Frame of an optical encoder on the back of a motor. Datum: the motor's rear face, heights to the rear, on the shaft's axis.

- Motor: a rim 66 mm inside and 4.5 high round that face; M3 threads at 29.5 mm radius, at 0, 110 and 250 degrees; screws 25 long.
- Spindle: two 8 x 16 x 5 bearings, at heights 7 to 12 and 16 to 21. A spring washer pushes their outer rings apart, and retaining compound then bonds both rings into this part. Its coupling head, 18 across, ends at 6.5 and must stay open to the motor.
- Glass disc, 36 across, its lower face at 22.6.
- Sensor board: underside at 20.4, two M2 screws at 21.3 radius, at 0 and -36 degrees. The read head on it clears the disc by only 0.3.
- Main board: underside at 26.1, three M2 screws at 21.5 radius, at 60, 180 and 300 degrees.
- A dust ring, 51.8 across, stands round both boards.
- About 90 °C. 20,000 a year.

Two accuracies matter: the spindle's line to the motor's, and the 0.3 mm gap under the disc. The rest can be as cast, so this is an A380 die casting with few cuts.

Pilot, feet and bearing seat are turned in one chucking, which keeps them true to each other. The pilot is 65.96 for the 66 rim. The seat is 16.025, with a 14 mm lip at its end that stops the upper bearing's outer ring.

A plate 3 mm thick and 52 across lies at 15 to 18. It carries the bearing hub, with 3 mm of wall, and the dust ring. Three legs join it to the motor and leave the coupling open between them. Each leg is bored 3.4, and a 25 mm screw through 18 mm of metal leaves 7 mm in the thread.

Two pads are spot-faced at 20.4. They set the read gap without shims, but the board and the read head lie between. A 1 mm board is commonly sold to ±0.1, which alone lets the gap run from 0.2 to 0.4. The read head must allow that, or the boards must be sorted by thickness. Three taller posts, tapped M2, hold the main board over the disc.

The part in CadQuery (millimetres):

```python
"""Encoder housing. z runs to the rear along the shaft; the motor's rear face, from which the brief measures, is z = 101 (BRACKET_END)."""

import math
import cadquery as cq

FLANGE = 130
STOCK = 0.5  # on cast faces that are machined
LEAD = 0.6  # lead-in chamfers
SPIGOT_H, SPIGOT_PLAY = 4.5, 0.04
PITCH = {2: 0.4, 2.5: 0.45, 3: 0.5, 4: 0.7, 5: 0.8, 6: 1}
CLEAR = {2: 2.2, 2.5: 2.9, 3: 3.4, 4: 4.5, 5: 5.5, 6: 6.6}
DRILL_POINT = 140
ENCODER_BEARING, ENCODER_BEARING_Z, ENCODER_SPAN = (8, 16, 5), 108, 9  # two 688, sprung apart
BRACKET_END = 101
MOUNT_PILOT = 66
MOUNT_R = 29.5
MOUNT_ANGLES = (0, 110, 250)  # uneven, so that the encoder goes on one way only
SPINDLE_TOP = ENCODER_BEARING_Z + ENCODER_SPAN + ENCODER_BEARING[2]
LIP_T = 1
PLATE_Z, PLATE_T, PLATE_R, POST_R = 116, 3, 26, 21.5
PLATE_TOP = PLATE_Z + PLATE_T
DISC_Z = SPINDLE_TOP + 1.6
DISC_T = 1
READ_GAP = 0.3
READ_HEAD_H = 0.9
DETECTOR_T = 1
DETECTOR_ANGLES = (0, -36)
DETECTOR_TOP = DISC_Z - READ_GAP - READ_HEAD_H
DETECTOR_Z = DETECTOR_TOP - DETECTOR_T
CLEAR_OF_DISC = 21.3  # the radius on which the sensor board's screws stand
MAIN_BOARD_Z = DISC_Z + DISC_T + 2.5
POST_THREAD = 5


def turned_by(point, angle):
    """A point of the x-y plane, turned about the axis."""
    c, s = math.cos(math.radians(angle)), math.sin(math.radians(angle))
    return point[0] * c - point[1] * s, point[0] * s + point[1] * c


def around(point, count, start=0):
    return [turned_by(point, start + 360 * k / count) for k in range(count)]


def revolved(corners):
    """The solid whose half section runs through corners (r, z)."""
    return cq.Workplane("XZ").polyline(corners).close().revolve(360, (0, 0, 0), (0, 1, 0))


def outside(profile):
    """All that a lathe takes off outside a profile."""
    return revolved([*profile, (FLANGE, profile[-1][1]), (FLANGE, profile[0][1])])


def inside(profile):
    """All that lies inside a profile."""
    return revolved([*profile, (0, profile[-1][1]), (0, profile[0][1])])


def spigot(bore, root, way):
    """The profile of a spigot for that bore, from its tip to its root; way is where it points."""
    r, tip = (bore - SPIGOT_PLAY) / 2, root + way * SPIGOT_H
    return [(r - LEAD, tip), (r, tip - way * LEAD), (r, root)]


def seat(d, mouth, floor, lead=LEAD):
    """The profile of a bore with a lead-in."""
    return [(d / 2 + 0.6 * lead, mouth), (d / 2, mouth + math.copysign(lead, floor - mouth)), (d / 2, floor)]


def drill_depth(size, thread):
    return thread + 2 * PITCH[size]


def tapped(size, thread):
    """A blind tapped hole that runs from the origin toward -z, to subtract."""
    r, depth = (size - PITCH[size]) / 2, drill_depth(size, thread)
    tip = depth + r / math.tan(math.radians(DRILL_POINT / 2))
    return revolved([(0, 1), (size / 2, 1), (size / 2, -thread), (r, -thread), (r, -depth), (0, -tip)])


def facing_rear(z):
    return cq.Workplane("XY", origin=(0, 0, z))


def placed(solid, points, z):
    """Copies of a solid at points of the plane at z."""
    return facing_rear(z).pushPoints(points).eachpoint(lambda loc: solid.moved(loc), True)


MOUNTS = [turned_by((MOUNT_R, 0), angle) for angle in MOUNT_ANGLES]
POSTS = around((POST_R, 0), 3, 60)
DETECTOR_SCREWS = [turned_by((CLEAR_OF_DISC, 0), angle) for angle in DETECTOR_ANGLES]
MOUNT_OUTSIDE = [*spigot(MOUNT_PILOT, BRACKET_END + SPIGOT_H, -1)[:2], ((MOUNT_PILOT - SPIGOT_PLAY) / 2, PLATE_TOP + 0.3)]
ENCODER_SEAT = seat(ENCODER_BEARING[1] + 0.025, ENCODER_BEARING_Z, SPINDLE_TOP, 0.4) + [(7, SPINDLE_TOP), (7, SPINDLE_TOP + LIP_T + 0.5)]


def cast_encoder_housing():
    r, lip, floor = ENCODER_BEARING[1] / 2, SPINDLE_TOP + LIP_T, SPINDLE_TOP - STOCK
    part = (
        revolved([(r - 0.3, ENCODER_BEARING_Z), (r + 3, ENCODER_BEARING_Z), (r + 3.3, PLATE_Z),
                  (PLATE_R + 0.2, PLATE_Z), (PLATE_R, PLATE_TOP), (r + 3, PLATE_TOP), (r + 2.8, lip),
                  (r - 1.4, lip), (r - 1.55, floor), (r - 0.95, floor)])
        .edges("%CIRCLE")
        .filter(lambda e: abs(e.radius() - (r + 3.3)) < 1e-3)
        .fillet(1)
    )
    for start, height in ((PLATE_R - 2, PLATE_T), (MOUNT_R - 1, BRACKET_END - STOCK - PLATE_Z)):  # ears, then the three mounts
        for angle in MOUNT_ANGLES:
            part = part.union(
                facing_rear(PLATE_Z)
                .transformed(rotate=(0, 0, angle))
                .center((start + MOUNT_R + 0.6) / 2, 0)
                .slot2D(MOUNT_R + 0.6 - start + 7.4, 7.4)
                .extrude(height, taper=1.5)
            )
    post = cq.Solid.makeCone(2.7, 2.4, MAIN_BOARD_Z - PLATE_TOP)
    pad = cq.Solid.makeCone(2.6, 2.4, DETECTOR_Z + STOCK - PLATE_TOP)
    return part.union(placed(post, POSTS, PLATE_TOP)).union(placed(pad, DETECTOR_SCREWS, PLATE_TOP))


part = (
    cast_encoder_housing()
    .cut(outside(MOUNT_OUTSIDE))
    .cut(inside(ENCODER_SEAT))
    .cut(facing_rear(BRACKET_END - 1).circle(FLANGE).extrude(1))
)
part = part.copyWorkplane(facing_rear(PLATE_TOP)).pushPoints(MOUNTS).hole(CLEAR[3])

# the pads' height sets the read gap
part = part.cut(facing_rear(DETECTOR_Z).pushPoints(DETECTOR_SCREWS).circle(3).extrude(2 * STOCK))
part = part.copyWorkplane(facing_rear(DETECTOR_Z)).pushPoints(DETECTOR_SCREWS).hole(2)

part = part.cut(placed(tapped(2, POST_THREAD).val(), POSTS, MAIN_BOARD_Z))

result = part
```
